- A spring unit swings between two iron cheeks of a robot's turret. This part is the pivot on one side; the arm needs two, so 6,000 a year.
- Datum: the cheek's outer face, with depths counted inward.
- Cheek: 50 mm bore, 25 mm deep. Its face is flat to about 105 mm across and has six M8 threads on a 74 mm circle.
- Spring unit: a 50 mm composite bush from 27 to 47 mm deep, in a blind bore that ends at 47 mm.
- The springs pull up to 24.5 kN, shared by both sides, while the unit swings about 20° either way.
- The bush needs fresh grease from outside, with the unit in place.
- It must come out outward, since the unit leaves no room inside.

Each side takes 12.3 kN. On a bush 50 mm in bore and 20 mm wide that is 12 MPa, so the surface that the bush runs on matters most. Strength hardly matters: with 12 mm of lever from the cheek to the bush's middle, bending stays near 12 MPa.

I turn the part from 42CrMo4 and harden and grind the shank, since the bush runs on it. The shank is 49.96 mm across, so it slides in by hand, and 46.7 mm long, which spans nearly the whole bush and stops 0.3 mm short of the blind bore's floor.

A 96 mm head, 10 mm thick, closes the cheek's bore and takes the six M8 screws. Their heads sink 4 mm, with 6 mm of steel left below them. A 9 mm hole runs right through the middle and is threaded M10 × 1 at the head for a grease nipple, so grease reaches the blind end and works back through the bush.

The model, in build123d:

```python
"""Trunnion pin. The cheek's outer face is z = 0 and +z points outward, so depths into the cheek are negative."""

import math
from typing import NamedTuple
from build123d import *

Z = Vector(0, 0, 1)
CENTRE = [(0, 0)]


def polar(r, angle):
    return r * math.cos(math.radians(angle)), r * math.sin(math.radians(angle))


def ring(d, count, first=None):
    """Points on a bolt circle; they straddle the axes unless the first angle is given."""
    return [polar(d / 2, (180 / count if first is None else first) + k * 360 / count) for k in range(count)]


class Holes(NamedTuple):
    """Holes drilled from a face; with a pitch they are tapped to that depth."""
    name: str
    plane: Plane
    points: list
    d: float
    depth: float
    pitch: float = 0
    through: bool = False
    reamed: bool = False
    point: float = 140


class Seat(NamedTuple):
    """A round milled face or bore: plane is its floor, cored what is open before the cut, spigot what is left standing. A fit has a lead-in."""
    name: str
    plane: Plane
    d: float
    height: float
    cored: float = 0
    fit: bool = False
    points: list = CENTRE
    spigot: float = 0


class Groove(NamedTuple):
    """What a disc cutter takes from plane upward: a circlip groove in a bore, or the back of a flange from its rim in to d."""
    name: str
    plane: Plane
    d: float
    width: float
    depth: float
    rim: float = 0


class Ramp(NamedTuple):
    """The lead-in for a seal's lip, round the end of a shaft that ends on plane."""
    name: str
    plane: Plane
    d: float


class Mark(NamedTuple):
    """A zero mark: a V-groove along the plane's x."""
    name: str
    plane: Plane
    length: float
    depth: float = 1


class Screws(NamedTuple):
    """A set of socket cap screws: plane is the tapped face, and grip what lies between it and the heads."""
    name: str
    plane: Plane
    points: list
    size: int
    length: int
    grip: float
    kind: str = "Screw"

    @property
    def piece(self):
        return f"{self.kind} M{self.size}x{self.length}"

    @property
    def heads(self):
        return self.plane.offset(self.grip)

    @property
    def clear(self):
        return Holes(self.name, self.heads, self.points, CLEARANCE[self.size], self.grip, through=True)

    @property
    def tapped(self):
        return Holes(self.name, self.plane, self.points, self.size, math.ceil(self.length - self.grip + 2 * PITCH[self.size]), PITCH[self.size])

    def tapped_through(self, depth):
        return self.tapped._replace(depth=depth, through=True)

    def spotted(self, height):
        return Seat(self.name, self.heads, SPOT_FACE[self.size], height, points=self.points)

    def on(self, plane):
        """The same set, on a part that is mounted at plane."""
        return self._replace(plane=Plane(plane.location * self.plane.location))


class Bearing(NamedTuple):
    name: str
    bore: float
    d: float
    width: float

    @property
    def journal(self):
        return self.bore + JOURNAL_FIT

    @property
    def housing(self):
        return self.d - HOUSING_FIT

    @property
    def on_hub(self):
        return self.bore + HUB_JOURNAL_FIT

    @property
    def in_gear(self):
        return self.d - JOURNAL_FIT


PITCH = {4: 0.7, 5: 0.8, 6: 1, 8: 1.25, 10: 1.5, 12: 1.75, 16: 2, 20: 2.5}
CLEARANCE = {4: 4.5, 5: 5.5, 6: 6.6, 8: 9, 10: 11, 12: 13.5, 16: 17.5, 20: 22}
SPOT_FACE = {6: 12, 8: 15, 10: 18, 12: 20, 16: 28, 20: 40}
NIPPLE_THREAD = (10, 1)  # DIN 71412
SLIP = 0.04
JOURNAL_FIT, HOUSING_FIT = 0.012, 0.004  # a bearing's turning ring, k5 or N6, and its standing ring, K6
HUB_JOURNAL_FIT = 0.008  # the lighter fit of a bearing's ring on a hub that is itself pressed on a shaft
LEAD_IN = 0.8
SEAL_LEAD_IN, SEAL_RAMP = 2, 30  # a shaft's end that has to pass a lip: how much smaller it starts, a side, and at what angle
RAMP_LENGTH = SEAL_LEAD_IN / math.tan(math.radians(SEAL_RAMP))
TRUNNION_BUSH = Bearing("", 50, 55, 20)
CHEEK_GAP, CHEEK = 165, 25  # from the spring unit's middle to each cheek; the cheek's thickness at the pin
PIN_CAP = (96, 10)
PIN_SCREWS = Screws("pin screws", Plane.XY, ring(74, 6), 8, 20, PIN_CAP[1] - 4)
BUSH_FLOOR = 143


def outline(corners, mode=Mode.ADD):
    """Adds a polygon of corners (u, v) or (u, v, radius) to the open sketch."""
    with BuildSketch() as shape:
        points = [c[:2] for c in corners]
        turning = sum(a[0] * b[1] - a[1] * b[0] for a, b in zip(points, points[1:] + points[:1]))
        Polygon(*(points if turning > 0 else points[::-1]), align=None)
        for corner in corners:
            if len(corner) > 2:
                fillet(shape.vertices().sort_by_distance(corner[:2])[0], corner[2])
    add(shape.sketch, mode=mode)


def sketch(corners=None, discs=()):
    """A polygon joined with discs (middle, diameter)."""
    with BuildSketch() as shape:
        if corners:
            outline(corners)
        for middle, d in discs:
            with Locations(middle):
                Circle(d / 2)
    return shape.sketch


def oblong(size, radius, middle=(0, 0)):
    with BuildSketch() as shape:
        with Locations(middle):
            RectangleRounded(*size, radius)
    return shape.sketch


def slab(shape, plane, depth, taper=0, edge=0, mode=Mode.ADD):
    """Extrudes a sketch from plane, with draft, and rounds its far edge."""
    with BuildPart() as prism:
        extrude(shape, abs(depth), Z, taper=taper)
        if edge:
            fillet(prism.faces().sort_by(Axis.Z)[-1].edges(), edge)
    add(plane * (prism.part if depth > 0 else prism.part.mirror(Plane.XY)), mode=mode)


def turned(profile, plane=Plane.XY, mode=Mode.ADD, arc=360):
    """Revolves corners (radius, height) about the plane's normal."""
    revolve(Plane(plane.origin, plane.x_dir, -plane.y_dir) * sketch(profile), Axis(plane.origin, plane.z_dir), arc, mode=mode)


def tube(bore, d, start, end, plane=Plane.XY, mode=Mode.ADD):
    turned([(bore / 2, start), (d / 2, start), (d / 2, end), (bore / 2, end)], plane, mode)


def stepped(start, steps):
    """The corners of a row of diameters (d, end) that begins at start."""
    starts = [start] + [end for _, end in steps]
    return [corner for (d, end), z in zip(steps, starts) for corner in ((d / 2, z), (d / 2, end))]


def broken(profile, edge=0.5):
    """A section, given anticlockwise, with a chamfer on each square outer corner."""
    out = []
    for before, corner, after in zip(profile[-1:] + profile, profile, profile[1:] + profile[:1]):
        a, b = Vector(corner) - Vector(before), Vector(after) - Vector(corner)
        square = corner[0] and a.normalized().cross(b.normalized()).Z > 0.99 and min(a.length, b.length) > 2 * edge
        out += [tuple(Vector(corner) + way.normalized() * edge)[:2] for way in (-a, b)] if square else [corner]
    return out


def tap_drill(holes):
    """The drill that goes before the tap or the reamer."""
    return round(holes.d - holes.pitch + 0.01, 1) if holes.pitch else holes.d - holes.reamed * (0.3 if holes.d <= 13 else 0.5)


def drill_depth(holes):
    """How deep the drill's full diameter goes."""
    return holes.depth + (0.5 if holes.through else 3 * holes.pitch + 2 * holes.reamed)


def machine(cuts):
    """Takes the drilled and milled features off the open part."""
    tools = []
    for cut in cuts:
        with BuildPart() as tool:
            if isinstance(cut, Holes):
                r, deep = tap_drill(cut) / 2, drill_depth(cut)
                opened = [] if r == cut.d / 2 else [(cut.d / 2, -deep)] if cut.through else [(cut.d / 2, -cut.depth), (r, -cut.depth)]
                turned([(0, 0.5), (cut.d / 2, 0.5), *opened, (r, -deep), (0, -deep - r / math.tan(math.radians(cut.point / 2)))])
            elif isinstance(cut, Seat):
                r, top = cut.d / 2, cut.height
                wall = [(r, top - LEAD_IN), (r + LEAD_IN, top)] if cut.fit and not cut.spigot else [(r, top)]
                spigot = [(cut.spigot / 2 - LEAD_IN, top), (cut.spigot / 2, top - LEAD_IN)] if cut.fit and cut.spigot else [(cut.spigot / 2, top)]
                turned([(cut.spigot / 2, 0), (r, 0), *wall, *spigot])
            elif isinstance(cut, Groove):
                tube(*((cut.d, cut.rim + 10) if cut.rim else (0, cut.d)), 0, cut.width)
            elif isinstance(cut, Ramp):
                turned([(cut.d / 2 - SEAL_LEAD_IN, 0), (cut.d / 2 + SEAL_LEAD_IN, -2 * RAMP_LENGTH), (cut.d / 2 + SEAL_LEAD_IN, 0)])
            elif isinstance(cut, Mark):
                slab(sketch([(0, -cut.depth), (cut.depth + 2, 2), (-cut.depth - 2, 2)]), Plane.YZ.offset(-cut.length / 2), cut.length)
            else:
                slab(oblong((cut.length, cut.width), cut.cutter / 2), Plane.XY, cut.height)
        tools += [cut.plane * Pos(*point) * tool.part for point in getattr(cut, "points", CENTRE)]
    if tools:
        add(tools, mode=Mode.SUBTRACT)


def pin_section(d, length):
    return broken([(0, -length), *stepped(-length, [(d, 0), PIN_CAP]), (0, PIN_CAP[1])], 1)


TRUNNION_PIN = pin_section(TRUNNION_BUSH.bore - SLIP, CHEEK_GAP + CHEEK - BUSH_FLOOR - 0.3)
PIN_CUTS = [PIN_SCREWS.spotted(PIN_CAP[1] - PIN_SCREWS.grip), PIN_SCREWS.clear]
PIN_PORT = Holes("grease port", Plane.XY.offset(PIN_CAP[1]), CENTRE, NIPPLE_THREAD[0], 8, NIPPLE_THREAD[1])
TRUNNION_WAYS = [Holes("grease way", PIN_PORT.plane, CENTRE, tap_drill(PIN_PORT), PIN_CAP[1] - TRUNNION_PIN[0][1], through=True), PIN_PORT]

with BuildPart() as pin:
    turned(TRUNNION_PIN)
    machine(PIN_CUTS + TRUNNION_WAYS)

result = pin.part
```
